- A glowing line along each side of a robot's base, between its upper body and its skirt. 800 a year, two per robot.
- Datum: the centre of the base, x outward, y rearward.
- The body's rim above, which the light must follow, runs through (159, -190), (174, -177), (212, -123), (239, 0) and (232, 56).
- The slot between skirt and body is 3 high. The skirt's top is flat only from 12 inside the rim inward.
- An LED strip 4 wide lies flat on the skirt and shines outward. It needs to sit wholly on the flat, whose inner edge is 26 inside the rim at the narrowest.
- No load but a cleaning cloth.

The light has to travel from a strip on the skirt's flat top to the visible rim, so the part is a flat piece of acrylic lit through its inner edge. Laser cutting suits it: the outline is one long curve, and the cut leaves smooth edges for the light to enter and leave.

Sheet of 2 mm leaves 1 mm in the 3 mm slot, so the body doesn't press on it. The outer edge follows the rim exactly, from y -190 to y 56. The width is 17 mm all along: 12 bridge the skirt's rounded edge, and 5 lie on the flat for bonding. The LED strip then sits 17.3 to 21.3 mm inside the rim, still on the flat.

The outline has no holes or tabs, which would show as bright or dark spots. Turned over, the same piece serves the other side.

The model, in OpenSCAD:

```openscad
// Light guide.

$fn = 96;

DRAFT = 3;  // away from the seam, to the front and to the rear

// the body's sizes at the lower edge of the shells
RIM_HALF = 239.019924;
RIM_FRONT = 233.631396;
RIM_REAR = 207.308528;
RIM_POWER = 2.5;

FRONT = -1;
REAR = 1;

GUIDE_T = 2;
GUIDE_W = 17;
GUIDE_FROM = -189.965;
GUIDE_TO = 56.07;

// A point of the body's flank; turn runs from 0 at the seam to 90 on the middle line.
function flank_point(side, turn) =
    let (
        reach = side == FRONT ? RIM_FRONT : RIM_REAR,
        c = cos(turn),
        s = sin(turn),
        r = pow(pow(c, RIM_POWER) + pow(s, RIM_POWER), -1 / RIM_POWER)
    )
    [(RIM_HALF - tan(DRAFT) * reach * r * s) * r * c, side * reach * r * s];

half = concat(
    [for (turn = [90:-15:15]) flank_point(FRONT, turn)],
    [for (turn = [0:15:90]) flank_point(REAR, turn)]
);
knots = concat(half, [for (i = [len(half) - 2:-1:1]) [-half[i].x, half[i].y]]);
count = len(knots);
spans = [for (i = [0:count - 1]) norm(knots[(i + 1) % count] - knots[i])];
chords = [for (i = [0:count - 1]) (knots[(i + 1) % count] - knots[i]) / spans[i]];

// Slopes of the smooth closed curve through the knots, refined step by step.
function smooth_slopes(slopes, steps = 40) =
    steps == 0 ? slopes :
    smooth_slopes([
        for (i = [0:count - 1])
            let (
                before = (i + count - 1) % count,
                after = (i + 1) % count,
                low = spans[before],
                high = spans[i]
            )
            (3 * (high * chords[before] + low * chords[i])
                - high * slopes[before] - low * slopes[after]) / (2 * (low + high))
    ], steps - 1);

slopes = smooth_slopes(chords);

// A point of the shells' lower rim, grown outward; t counts the knots round from the front.
function rim_point(t, grow = 0) =
    let (
        i = floor(t) % count,
        j = (i + 1) % count,
        u = t - floor(t),
        a = knots[i],
        b = knots[j],
        p = (1 + 2 * u) * pow(1 - u, 2) * a + u * u * (3 - 2 * u) * b
            + spans[i] * u * (1 - u) * ((1 - u) * slopes[i] - u * slopes[j]),
        d = 6 * u * (1 - u) * (b - a)
            + spans[i] * ((1 - u) * (1 - 3 * u) * slopes[i] + u * (3 * u - 2) * slopes[j])
    )
    p + [d.y, -d.x] / norm(d) * grow;

// The place on the rim's right half that lies at y.
function rim_where(y, low = 0, high = 12, steps = 40) =
    let (middle = (low + high) / 2)
    steps == 0 ? middle :
    rim_point(middle).y > y ? rim_where(y, low, middle, steps - 1)
                            : rim_where(y, middle, high, steps - 1);

outer = 0;
inner = GUIDE_W;

start = rim_where(GUIDE_FROM);
end = rim_where(GUIDE_TO);

module strip() {
    linear_extrude(GUIDE_T)
        polygon(concat(
            [for (k = [0:$fn]) rim_point(start + (end - start) * k / $fn, -outer)],
            [for (k = [$fn:-1:0]) rim_point(start + (end - start) * k / $fn, -inner)]
        ));
}

strip();
```
